On the side of a welding robot, a corrugated polyurethane conduit of 31 mm diameter is held between a foot and this cap. The two meet in a plane through the conduit's axis. The foot's meeting face is 30 mm long along the conduit and reaches from −35 to +42 mm across it. Its two holes for M5 screws lie 25 mm either side of the axis and lead to threads that start 40 mm below the plane and are 10 mm deep. The conduit flexes beside the holder whenever the arm moves; it may neither slide nor chafe. Spatter and dust reach it. One per robot, 300 robots a year.

The cap has to grip a soft conduit without cutting it, so I mill it from acetal, which is smooth and tough. The bore is 30 mm on the 31 mm conduit: the squeeze stops it sliding. Both mouths flare with a 6 mm radius, so the conduit bends over a curve and not an edge.

Outside, the cap is a half round of 35 mm radius with a tab 9 mm high out to 42 mm, matching the foot. Two flat notches at 14 mm height seat the screw heads. An M5 × 60 screw then reaches 60 − 14 − 40 = 6 mm into the thread, more than its own diameter and short of the bottom. The notches are 11 mm wide for 8.5 mm heads. Between each 5.5 mm screw hole and the bore, 7 mm of plastic remains at mid-length.

CAD program (build123d, mm):

```python
"""Holder cap."""

import math
from types import SimpleNamespace as Sizes
from typing import NamedTuple
from build123d import *

WAYS = {"+X": (1, 0, 0), "-X": (-1, 0, 0), "+Y": (0, 1, 0), "-Y": (0, -1, 0), "+Z": (0, 0, 1), "-Z": (0, 0, -1)}


def facing(way, x=0, y=0, z=0):
    """A place on a face that looks that way."""
    return Location(Plane((x, y, z), x_dir=(0, 1, 0) if "X" in way else (1, 0, 0), z_dir=WAYS[way]))


def polar(radius, angle):
    return radius * math.cos(math.radians(angle)), radius * math.sin(math.radians(angle))


def grid(face, xs, ys):
    return [face * Pos(x, y) for x in xs for y in ys]


class Cut(NamedTuple):
    """A machined feature. kind: face, pocket, seat (H7, with a lead-in), drilled, blind, sunk (flat bottom), reamed, tapped or tapped through."""

    kind: str
    at: list  # its mouths, z out of the metal
    size: object  # diameter, or (length, width, corner radius)
    depth: float = 0
    above: float = 0  # metal that stands over the mouth and goes too
    cored: float = 0  # diameter that is open beforehand
    pitch: float = 0  # of a fine thread
    sealed: bool = False  # a seat that an O-ring slides into


PITCH = {3: 0.5, 4: 0.7, 5: 0.8, 6: 1, 8: 1.25, 10: 1.5, 12: 1.75}
CLEAR = {3: 3.4, 4: 4.5, 5: 5.5, 6: 6.6, 8: 9, 10: 11}
LEAD_IN = 0.5
SEAL_LEAD_L, SEAL_LEAD_ANGLE = 2, 20  # the cone that leads an O-ring into its bore
SEAL_LEAD_W = SEAL_LEAD_L * math.tan(math.radians(SEAL_LEAD_ANGLE))
CONDUIT_D = 31
HOLDER_AT, HOLDER_PAD_Y = (-58, -180, 264), -140
CLAMP_SCREWS = 25  # from the conduit's axis
CLAMP = Sizes(bore=CONDUIT_D - 1, mouth=2, long=70, wide=29, stand=38, waist=60, cap_t=4, ear=7, corner=4.5)  # it squeezes the conduit, which bends over its rounded mouths
HOLDER = Sizes(bore=CLAMP.bore, mouth=6, r=35, wide=30, foot=62, stand=HOLDER_PAD_Y - HOLDER_AT[1], tab=(9, 42), seat=14, notch=(21, 11, 5))


def polygon(points, radius=0):
    area = sum(a[0] * b[1] - a[1] * b[0] for a, b in zip(points, [*points[1:], points[0]]))
    face = Face(Wire.make_polygon([(x, y, 0) for x, y in (points if area > 0 else points[::-1])]))
    return face.fillet_2d(radius, face.vertices()) if radius else face


def mirrored(half):
    """A whole outline from its upper half."""
    return [*half, *((x, -y) for x, y in half[::-1])]


def rounded(length, width, radius):
    if radius == width / 2:  # a slot
        return two_circles((radius - length / 2, 0, radius), (length / 2 - radius, 0, radius))
    return polygon(mirrored([(-length / 2, width / 2), (length / 2, width / 2)]), radius)


def lathe(points, on=Location()):
    """A half section of (radius, height) points, revolved about the z axis of a place."""
    return on * Solid.revolve(Face(Wire.make_polygon([(r, 0, z) for r, z in points])), 360, Axis.Z)


def thread_pitch(cut):
    return cut.pitch or PITCH[cut.size]


def drilled_depth(cut):
    """How deep the drill goes at full diameter."""
    return cut.depth + {"tapped": 3 * PITCH.get(cut.size, 0), "reamed": 1}.get(cut.kind, 0)


def cutter(cut):
    """What one feature takes away, about its own mouth."""
    if isinstance(cut.size, tuple):
        return Solid.extrude(Pos(0, 0, -cut.depth) * rounded(*cut.size), (0, 0, cut.depth + cut.above))
    r, top = cut.size / 2, cut.above + (0.5 if cut.depth else 0)
    wall = [(r, top), (r, -cut.depth)]
    if cut.kind == "seat":
        wide, long = (SEAL_LEAD_W, SEAL_LEAD_L) if cut.sealed else (LEAD_IN, LEAD_IN)
        wall[:1] = [(r + wide, top), (r + wide, 0), (r, -long)]
    if cut.kind in ("tapped", "reamed"):
        core = r - (thread_pitch(cut) / 2 if cut.kind == "tapped" else 0.1)
        wall += [(core, -cut.depth), (core, -drilled_depth(cut))]
    return lathe([(0, top), *wall, (0, wall[-1][1])])


def machine(*cuts):
    """Takes machined features out of the piece that is being built."""
    for cut in cuts:
        if cut.at:
            with Locations(*cut.at):
                add(cutter(cut), mode=Mode.SUBTRACT)


def two_circles(first, second):
    """The outline round two circles (x, y, radius)."""
    (x1, y1, r1), (x2, y2, r2) = first, second
    way, spread = math.degrees(math.atan2(y2 - y1, x2 - x1)), math.degrees(math.acos((r1 - r2) / math.hypot(x2 - x1, y2 - y1)))
    a, b, c = (Vector(x1, y1) + Vector(*polar(r1, way + t)) for t in (spread, 180, -spread))
    d, e, f = (Vector(x2, y2) + Vector(*polar(r2, way + t)) for t in (-spread, 0, spread))
    return Face(Wire([Edge.make_three_point_arc(a, b, c), Edge.make_line(c, d), Edge.make_three_point_arc(d, e, f), Edge.make_line(f, a)]))


def clamp_body_outline():
    return [(-CLAMP.waist / 2, -CLAMP.stand), (CLAMP.waist / 2, -CLAMP.stand), (CLAMP.waist / 2, -CLAMP.ear), (CLAMP.long / 2, -CLAMP.ear), (CLAMP.long / 2, 0), (-CLAMP.long / 2, 0), (-CLAMP.long / 2, -CLAMP.ear), (-CLAMP.waist / 2, -CLAMP.ear)]


def clamp_holes(top, depth):
    return Cut("drilled", grid(facing("+Y", 0, top), (-CLAMP_SCREWS, CLAMP_SCREWS), [0]), CLEAR[5], depth)


def clamp_profile(piece):
    """The end view of a half of a clamp or of the holder, about the conduit's axis."""
    with BuildSketch(mode=Mode.PRIVATE) as half:
        if piece == "Clamp body":
            Polygon(*clamp_body_outline(), align=None)
        elif piece == "Clamp cap":
            Circle(CLAMP.bore / 2 + CLAMP.cap_t)
            Rectangle(CLAMP.long, 2 * CLAMP.ear)
        else:
            Circle(HOLDER.r)
            Rectangle(HOLDER.tab[1], 2 * HOLDER.tab[0], align=(Align.MIN, Align.CENTER))
            if piece == "Holder foot":
                Rectangle(HOLDER.foot, HOLDER.stand, align=(Align.CENTER, Align.MAX))
        Rectangle(100, 60, align=(Align.CENTER, Align.MAX if "cap" in piece else Align.MIN), mode=Mode.SUBTRACT)
        Circle((CLAMP if "Clamp" in piece else HOLDER).bore / 2, mode=Mode.SUBTRACT)
        outside = CLAMP.bore / 2 + CLAMP.cap_t if piece == "Clamp cap" else math.hypot(CLAMP.waist / 2, CLAMP.ear) if piece == "Clamp body" else HOLDER.r
        fillet([v for v in half.vertices() if abs(math.hypot(v.X, v.Y) - outside) < 0.01 and abs(v.Y) > 1], CLAMP.corner)
    return half.face()


CLAMP_CUTS = {
    "Clamp body": [clamp_holes(0, CLAMP.stand)],
    "Clamp cap": [clamp_holes(CLAMP.ear, CLAMP.ear)],
    "Holder foot": [clamp_holes(0, HOLDER.stand)],
    "Holder cap": [Cut("face", grid(facing("+Y", 0, HOLDER.seat), (-CLAMP_SCREWS - 5, CLAMP_SCREWS + 5), [0]), HOLDER.notch, above=HOLDER.r - HOLDER.seat), clamp_holes(HOLDER.seat, HOLDER.seat)],
}
piece = "Holder cap"
size = HOLDER

r, end = size.bore / 2, size.wide / 2
with BuildPart() as half:
    extrude(clamp_profile(piece), amount=end, both=True)
    with BuildSketch(Plane.XZ):  # the bore's rounded mouths
        with Locations((0, end - size.mouth / 2), (0, size.mouth / 2 - end)):
            Rectangle(r + size.mouth, size.mouth, align=(Align.MIN, Align.CENTER))
        with Locations((r + size.mouth, end - size.mouth), (r + size.mouth, size.mouth - end)):
            Circle(size.mouth, mode=Mode.SUBTRACT)
    revolve(axis=Axis.Z, mode=Mode.SUBTRACT)
    machine(*CLAMP_CUTS[piece])

result = half.part
```
